- Protects a motor's small signal connectors from dirt and knocks between our packing bench and the customer's machine. It is then pulled off by hand and thrown away.
- Datum: the flat face round the connector, z = 0, and the connector's centre.
- Connector: a plastic box 9.4 x 7.8, 5.4 high, with corners of 0.5 and a slight taper. Its pins stay below the rim.
- Four M2 threaded holes at 16.5 x 7.7, up to 3 mm across at the mouth, are to be covered as well.
- The face is at least 20.7 x 13.2.
- It must stay on in a shaken carton, without glue or tools, and fit every connector within moulding tolerance.
- At most 11 mm high.
- 40,000 a year.

A throwaway cap should be one cheap moulding that grips by its own spring. LDPE is soft enough for that and does not scratch the connector.

The dome has walls of 0.85 and leaves about 0.45 round the box, so moulding tolerance does not decide the fit. The grip comes from a flute in the middle of each side, which forms a rib inside. Each rib overlaps the box by about 0.15 and bends outward when the cap goes on. A lead-in 0.7 deep at the mouth starts it.

Inside, the dome is 5.55 high, so the brim reaches the face before the roof touches the rim. The whole cap is 6.4 high.

The brim, 21 x 13 with corners of 3.5, covers all four threaded holes and gives fingernails an edge to lift. Everything tapers one way, so a plain two-part mould will do.

The part in CadQuery (millimetres):

```python
"""Cap."""

import math
import cadquery as cq

DRAFT = 1
CAP_BRIM, CAP_CORNER, CAP_DOME, CAP_DOME_CORNER, CAP_H, CAP_WALL, CAP_FLUTE = (21, 13), 3.5, (12, 10.4), 1.8, 6.4, 0.85, 0.6
CAP_EDGE, CAP_DRAFT = 0.5, 0.55
CAP_MOUTH = (0.35, 0.7)  # lead-in: width and depth


def slope(degrees):
    return math.tan(math.radians(degrees))


def cap_outline(wall, height):
    """The dome's plan; a flute on each side is a rib inside that grips the receptacle."""
    (w, d), inset = CAP_DOME, wall + height * slope(CAP_DRAFT)
    x, y, r = w / 2 - inset, d / 2 - inset, CAP_DOME_CORNER - inset
    h = math.sqrt((2 * CAP_FLUTE + inset) ** 2 - (CAP_FLUTE + inset) ** 2)  # half a flute's width
    return (
        cq.Workplane("XY", origin=(0, 0, height))
        .moveTo(x, -h)
        .threePointArc((x - CAP_FLUTE, 0), (x, h))
        .lineTo(x, y - r)
        .tangentArcPoint((-r, r))
        .lineTo(h, y)
        .threePointArc((0, y - CAP_FLUTE), (-h, y))
        .lineTo(-x + r, y)
        .tangentArcPoint((-r, -r))
        .lineTo(-x, h)
        .threePointArc((-x + CAP_FLUTE, 0), (-x, -h))
        .lineTo(-x, -y + r)
        .tangentArcPoint((r, -r))
        .lineTo(-h, -y)
        .threePointArc((0, -y + CAP_FLUTE), (h, -y))
        .lineTo(x - r, -y)
        .tangentArcPoint((r, r))
        .close()
        .val()
    )


brim = cq.Sketch().rect(*CAP_BRIM).vertices().fillet(CAP_CORNER)
dome = cq.Solid.makeLoft([cap_outline(0, 0), cap_outline(0, CAP_H)], True)
cavity = cq.Solid.makeLoft(
    [
        cap_outline(CAP_WALL - CAP_MOUTH[0], 0),
        cap_outline(CAP_WALL, CAP_MOUTH[1]),
        cap_outline(CAP_WALL, CAP_H - CAP_WALL),
    ],
    True,
)

cap = (
    cq.Workplane("XY")
    .placeSketch(brim)
    .extrude(CAP_WALL, taper=DRAFT)
    .union(cq.Workplane(obj=dome))
    .faces(">Z")
    .edges()
    .fillet(CAP_EDGE)
    .cut(cq.Workplane(obj=cavity))
)

result = cap
```
